- Covers the hub screw of a small rover's wheel, and is the wheel's visible face. A pupil should see from it that the wheel turns.
- Datum: the wheel's flat outer face, 34.8 mm in diameter; depths run inward from it.
- In its middle is a round cup, 11.3 mm at the mouth with 0.8° of draft, 8.4 mm deep. A screw head 4.2 mm across stands 1.8 mm high on its floor.
- Two windows, 3.4 mm wide, face each other in the cup's wall. Their outer edges lie 6.75 mm deep.
- A keyway 1.7 mm wide runs 1.8 mm deep, to radius 6.35 mm, at 90° to the windows.
- Round the cup, a recess 20.4 mm in diameter is 0.5 mm deep.
- It may stand out by 4 mm at most.
- Fitted by thumb, without tools. 40,000 a year.

Thumb fitting and two windows suggest snap hooks, moulded in one piece with the cap in ABS.

The hooks are 3 mm wide, 1 mm thick and 6.8 mm long, with barbs that bend them by 0.35 mm on the way in. The strain is 1.5 x 1 x 0.35 / 6.8² = 1.1 %, a little more for their curved section. That length matters, because strain falls with its square. The barbs need two slides in the mould. Only 0.05 mm is left for them to latch, so the cap wants a firm push.

A ring 11.1 mm in diameter centres the cap, and a key turns the hooks to their windows.

The face is a shallow dome, 34.2 mm across and 1.7 mm high. A hollow three-sided pyramid, with three grooves along each side, breaks up the round shape and makes turning visible. The pyramid bulges at the back to keep its 1.1 mm skin, and the recess and cup make room for the bulge. Its three corners are trimmed to 20 mm in diameter. Left whole, they would reach 10.39 mm from the middle, past the recess's 10.2 mm, and hold the cap about 0.02 mm off the wheel's face, which would take a third of the 0.05 mm left for the hooks. The trim thins the skin at the corners by less than 0.04 mm.

CAD program (build123d, mm):

```python
"""Wheel cap."""

import math
from functools import cache
from build123d import *

DRAFT = 0.6  # degrees, on all tall moulded faces
PIN_DRAFT = 0.8  # on round bosses and core pins
WEB_Z = 8.9
BACK_Z = 10.9
FIT = 0.1
CAP_D, CAP_T, CAP_FLAT_D, CAP_RIM_T, CAP_EDGE = 34.2, 1.7, 22, 1.2, 0.6
FACET_R, FACET_DEPTH, CAP_SKIN = 8.2, 1.5, 1.1  # the hollow three-sided pyramid
BULGE_D = 20  # the pyramid's back, trimmed to clear the wheel's 20.4 mm recess
GROOVES, GROOVE_PITCH, GROOVE_W, GROOVE_FLOOR = 3, 2, 0.9, 0.9
CUP_D = 11.3
CAP_SPIGOT_L = 3
KEY_W = 1.5
KEY_H = 0.6
HOOK_W, HOOK_T, HOOK_L, HOOK_RAMP, HOOK_SLIT, BARB = 3, 1, 6.8, 1, 1, 0.35  # the cap's two snap hooks, strained by less than 1.5 % on the way in
BARB_Z = HOOK_L + 3 * FIT


def prism(outline, z0, z1, lean=0.0):
    """An outline at z0, extruded to z1. It narrows toward z1 by lean degrees of draft, or widens if lean is negative."""
    with BuildPart() as part:
        with BuildSketch(Plane.XY.offset(z0)):
            Polygon(*outline, align=None)
        extrude(amount=z1 - z0)
        if lean:
            sides = [face for face in part.faces() if abs(face.normal_at().Z) < 0.5]
            draft(sides, Plane((0, 0, z0), z_dir=(0, 0, z1 - z0)), lean)
    return part.part


def block(x, y, z0, z1, lean=0.0):
    """A drafted block between two values of x and two of y."""
    return prism([(x[0], y[0]), (x[1], y[0]), (x[1], y[1]), (x[0], y[1])], z0, z1, lean)


def post(d, z0, z1, lean=PIN_DRAFT):
    """A round boss or core pin on the z axis, d across at z0, narrowing toward z1."""
    far = d / 2 - abs(z1 - z0) * math.tan(math.radians(lean))
    with BuildPart() as part:
        with BuildSketch(Plane.XZ):
            Polygon((0, z0), (d / 2, z0), (far, z1), (0, z1), align=None)
        revolve(axis=Axis.Z)
    return part.part


def pyramid(apex_z, top_z):
    """A three-sided pyramid on its tip, with the slope of the cap's facets and one corner toward +x."""
    corner = 2 * FACET_R * (top_z - apex_z) / FACET_DEPTH
    base = Wire.make_polygon([Vector(corner, 0, top_z).rotate(Axis.Z, 120 * k) for k in range(3)])
    return Solid.make_loft([Vertex(0, 0, apex_z), base], ruled=True)


@cache
def make_cap():
    """A shallow dome with a hollow pyramid in the middle and three grooves along each of its sides."""
    apex, spigot = CAP_T - FACET_DEPTH - 0.05, CUP_D - 2 * FIT
    barb = CUP_D - 2 * HOOK_L * math.tan(math.radians(PIN_DRAFT)) + 2 * BARB
    with BuildPart() as cap:
        with BuildSketch(Plane.XZ) as profile:
            with BuildLine():
                Polyline((CAP_D / 2 - 0.05, CAP_RIM_T), (CAP_D / 2, 0), (0, 0), (0, CAP_T), (CAP_FLAT_D / 2, CAP_T))
                TangentArc((CAP_FLAT_D / 2, CAP_T), (CAP_D / 2 - 0.05, CAP_RIM_T), tangent=(1, 0))
            make_face()
            fillet(profile.vertices().sort_by(Axis.X)[-2], CAP_EDGE)
        revolve(axis=Axis.Z)
        bore = post(spigot - 2 * HOOK_T, 0, -BARB_Z - HOOK_RAMP, -DRAFT)
        with BuildPart():  # the keyed ring that centres the cap
            add(post(spigot, 0, -CAP_SPIGOT_L))
            add([bore, block((-HOOK_W / 2 - HOOK_SLIT, HOOK_W / 2 + HOOK_SLIT), (-CUP_D, CUP_D), 0, -CAP_SPIGOT_L, -DRAFT)], mode=Mode.SUBTRACT)
            add(block((CUP_D / 2 - 0.5, CUP_D / 2 + KEY_H), (-KEY_W / 2, KEY_W / 2), 0, WEB_Z + 0.4 - BACK_Z))
        with BuildPart():  # a hook in each gap of the ring, with a square ledge and a ramp of 27 degrees
            add([post(spigot, 0, -BARB_Z), post(barb, -HOOK_L, -BARB_Z, 0), post(barb, -BARB_Z, -BARB_Z - HOOK_RAMP, 27)])
            add(bore, mode=Mode.SUBTRACT)
            add(block((-HOOK_W / 2, HOOK_W / 2), (-CUP_D, CUP_D), 0, -BARB_Z - HOOK_RAMP, DRAFT), mode=Mode.INTERSECT)
        with BuildPart():  # the pyramid's back, its corners trimmed
            add(pyramid(apex - CAP_SKIN, 0))
            add(post(BULGE_D, 0, -CAP_SKIN), mode=Mode.INTERSECT)
        add(pyramid(apex, CAP_T + 0.05), mode=Mode.SUBTRACT)
        with PolarLocations(0, 3, start_angle=60):
            for k in range(GROOVES):
                start = FACET_R + k * GROOVE_PITCH
                add(block((start, start + GROOVE_W), (-CAP_D / 2, CAP_D / 2), GROOVE_FLOOR, CAP_T + 0.1, -3), mode=Mode.SUBTRACT)
    return cap.part


result = make_cap()
```
